Two 48 mm cable conduits run side by side inside a hollow robot arm and need holding near its upper end. Please design the piece that carries their holders.

It stands on two hexagon posts with M10 threads in their ends, 36 mm apart across the arm. Take the point midway between them as datum. The holders belong 159 mm from it toward the arm's foot, 38 mm to each side. Each is 68 mm wide over its ring and has an M10 stud 12 mm long. There is no room for a spanner behind them.

Everything goes in through a round opening of 236 mm, centred 56 mm from the datum on the side away from the holders. Allow 150 N of pull from each conduit, in any direction, as the arm moves. Quantity: 400 a year.

The bracket is a cantilever: two posts at one end, two holders 159 mm away. A flat plate suits that. It is laser-cut from 6061-T6 aluminium, anodised, with an outline that runs at 16 mm radius round the four holes. It measures 191 × 108 mm, so it passes the 236 mm opening.

With no access behind, the holders screw into the plate itself. At 12 mm thick, it takes the full length of their M10 studs. The posts get plain 11 mm holes and screws from the front.

That thickness is stiff enough too. Two pulls of 150 N at 159 mm give 48 N m. Across the post holes the section is 46 × 12 mm, so the stress is 43 MPa. The plate gives about half a millimetre at the holders, which does not matter to a conduit.

The model, in CadQuery:

```python
"""Conduit bracket."""

import cadquery as cq

LINK_L = 1350
CLEARANCE = {3: 3.4, 4: 4.5, 5: 5.5, 6: 6.6, 8: 9, 10: 11, 12: 13.5, 16: 17.5, 20: 24, 24: 26}  # ISO 273
ELBOW_POST_AT = (LINK_L - 56, 18)
ELBOW_HOLDER_AT, BRACKET_T = (1135, 38), 12
HOLDER_STUD = 10

ELBOW_POST_SPOTS, ELBOW_HOLDER_SPOTS = ([(x, y), (x, -y)] for x, y in (ELBOW_POST_AT, ELBOW_HOLDER_AT))

BRACKET_POST_SPOTS, BRACKET_HOLDER_SPOTS = ([(x - ELBOW_POST_AT[0], y) for x, y in spots] for spots in (ELBOW_POST_SPOTS, ELBOW_HOLDER_SPOTS))

result = (
    cq.Workplane("XY")
    .polyline(BRACKET_HOLDER_SPOTS + BRACKET_POST_SPOTS[::-1])
    .close()
    .offset2D(16)
    .extrude(BRACKET_T)
    .faces(">Z")
    .workplane(origin=(0, 0, BRACKET_T))
    .pushPoints(BRACKET_POST_SPOTS)
    .hole(CLEARANCE[HOLDER_STUD])
    .pushPoints(BRACKET_HOLDER_SPOTS)
    .hole(HOLDER_STUD)
)
```
